- Purpose: lets a planer's chip outlet, made for 63 mm hoses, take a 100 mm extractor hose as well. Users with the small hose leave it off.
- Outlet: a round plastic spigot, Ø62.5 at its free end and growing by half a degree a side toward the machine. At least 30 mm of it is free to grip.
- Hose: 100 mm, pushed over the outside, with about 50 mm of overlap.
- The hose drags on it as people move about; it must not work off or leak much.
- Chips and long shavings pass through from the spigot to the hose and must not catch.
- An ordinary screwdriver and spanner may be used to fit it.
- 4,000 a year.

Shavings catch on steps, so no ledge faces them: the neck is wider than the spigot's bore, and beyond it the inside is one smooth, widening funnel. It is an ABS moulding 152 mm long. Two cores form the inside and meet at the narrowest place, the neck, so both draw out freely.

The hose end is 100 mm outside and grows to 101 mm over 55 mm, so the hose tightens as it goes on. The wall there is 2 mm at the mouth.

The neck's bore has the same half-degree taper as the spigot and fits it over 30 mm. Taper alone would shake loose when the hose is dragged, so the neck is slit for 52 mm and has a lug on each side of the slit. The slit's last 22 mm lie beyond the spigot's end and leak a little air. A square closed end there would be a face 2.8 mm wide and as deep as the 3.3 mm wall; it would face the stream, and a long shaving could catch on it. So the closed end slopes, from 52 mm from the neck's end at the bore to 42 mm at the outside, and shavings slide back into the bore. The slope stops 12 mm short of the spigot, so the slit is open over the whole grip. One M5 screw and nut through the lugs, 8 mm from the neck's end, closes it round the spigot.

The lugs run back along the funnel, which stiffens them and lets the mould open without a slide.

The part in CadQuery (millimetres):

```python
"""Adaptor. Hose face 100 mm; the neck is clamped on the 63 mm spigot."""

import cadquery as cq

SPIGOT_D = 63
PORT_D = 100
ADAPTOR_L = 152
ADAPTOR_SCREW, ADAPTOR_LUG = (41, 144), 10.4


def revolved(points, hollow=False):
    profile = points if hollow else [(0, points[0][1]), *points, (0, points[-1][1])]
    return cq.Workplane("XZ").polyline(profile).close().revolve(360, (0, 0), (0, 1))


def adaptor_wall():
    neck, r = SPIGOT_D / 2, PORT_D / 2
    return [(r - 2, 0), (r, 0), (r + 0.5, 55), (neck + 2.9, 97), (neck + 2.4, ADAPTOR_L), (neck + 0.02, ADAPTOR_L), (neck - 0.46, 97), (r - 2.5, 54.5)]


drilled = True

slit = (
    cq.Workplane("XZ")
    .polyline([(1, 57), (1.9, ADAPTOR_L), (-1.9, ADAPTOR_L), (-1, 57)])
    .close()
    .extrude(-PORT_D)
)
# The closed end slopes through the wall, from z = 100 at the bore to 110 at the outside, so that shavings slide off it
upper_slit = slit.intersect(
    cq.Workplane("YZ")
    .polyline([(27.9, 90), (37.5, 120), (37.5, ADAPTOR_L), (27.9, ADAPTOR_L)])
    .close()
    .extrude(10, both=True)
)

lugs = (
    cq.Workplane("XY", origin=(0, 39, 58))
    .rect(ADAPTOR_LUG, 20)
    .extrude(ADAPTOR_L - 58, taper=0.5)
    .cut(revolved([(r + 1, z) for r, z in adaptor_wall()[5:]]))
    .cut(slit)
)

adaptor = revolved(adaptor_wall(), hollow=True).union(lugs).cut(upper_slit)
if drilled:
    adaptor = adaptor.cut(
        cq.Workplane("YZ").center(*ADAPTOR_SCREW).circle(2.75).extrude(10, both=True)
    )

result = adaptor
```
